When the user of a server lift lets go of the crank, one pawl holds the load through a ratchet wheel. From the pawl's pivot, an 8 mm stud, the wheel's centre is 36 mm left and 36 mm below. The wheel is 6 mm thick and has 12 teeth with radial faces between radii of 28 and 33 mm; the holding tooth stands level with the wheel's centre, on the right, and pushes straight up with 670 N. A tension spring, anchored 24 mm right of the pivot and 42 mm below it, must keep the pawl on the teeth, which click past underneath on every lift. The winch is greased and under a cover. The yearly need is 400.

Failure here drops the load, so the pawl should be pulled into the wheel by the force that it holds. The tooth pushes up at 3 to 8 mm left of the pivot, which turns the nose toward the wheel's centre. Friction works against this: at 0.12 for greased steel it takes 0.12 × 36 = 4.3 mm of that lever at the nose, and 0.5 mm more at the pivot. A seated nose, pushed 5.5 mm left of the pivot on average, is still drawn in; one that a tooth catches only by its tip, 3 mm left, is not. So the spring has to bring the nose right down to the root before the load comes on it.

I cut it by laser from 6.35 mm C45 plate, a little wider than the wheel. The nose is 8 mm wide and fits the tooth's radial face down to the root. It is induction-hardened to 50 HRC, 0.7 mm deep, because it strikes every tooth; the rest stays tough. Tumbling and blackening finish it.

The neck is about 12 mm wide. With the load 6.5 mm off its middle, bending and pressure come to under 40 MPa. A tail carries an M6 thread 24 mm from the pivot for the spring's pin, straight above the anchor. The pivot hole is 8.2 mm.

The model, in OpenSCAD:

```openscad
// Pawl.

$fn = 96;
eps = 0.01;

T6 = 6.35;

RATCHET_ROOT = 28;
PAWL_PIVOT = [36, 36];
PAWL_TAIL = 24;

x = RATCHET_ROOT - PAWL_PIVOT[0];
y = -PAWL_PIVOT[1];

// corners [x, y, radius]
corners = [
    [x + 0.05, y + 0.05, 0.8],
    [x + 8, y + 0.05, 1],
    [10, -7, 3],
    [PAWL_TAIL + 7, -7, 5],
    [PAWL_TAIL + 7, 7, 5],
    [-10, 12, 10],
    [-10, -6, 10],
    [x + 3, y + 20, 10],
];

function xy(c) = [c[0], c[1]];
function unit(v) = v / norm(v);

// Arc of radius r that rounds corner p between its neighbours a and b
function corner_arc(a, p, b, r) =
    let (
        d1 = unit(p - a),
        d2 = unit(b - p),
        turn = atan2(cross(d1, d2), d1 * d2),
        side = sign(turn),
        centre = p - d1 * r * tan(abs(turn) / 2) + side * r * [-d1[1], d1[0]],
        start = atan2(d1[1], d1[0]) - side * 90,
        steps = ceil($fn * abs(turn) / 360)
    )
    [for (i = [0 : steps])
        let (angle = start + turn * i / steps)
        centre + r * [cos(angle), sin(angle)]];

module rounded_polygon(corners) {
    n = len(corners);
    polygon([
        for (i = [0 : n - 1])
            each corner_arc(
                xy(corners[(i + n - 1) % n]),
                xy(corners[i]),
                xy(corners[(i + 1) % n]),
                corners[i][2]
            )
    ]);
}

module hole(d) {
    cylinder(d = d, h = T6 + 2 * eps, center = true);
}

// A flat piece about z = 0
module pawl() {
    difference() {
        linear_extrude(height = T6, center = true)
            rounded_polygon(corners);

        hole(8.2);
        translate([PAWL_TAIL, 0, 0])
            hole(6);
    }
}

pawl();
```
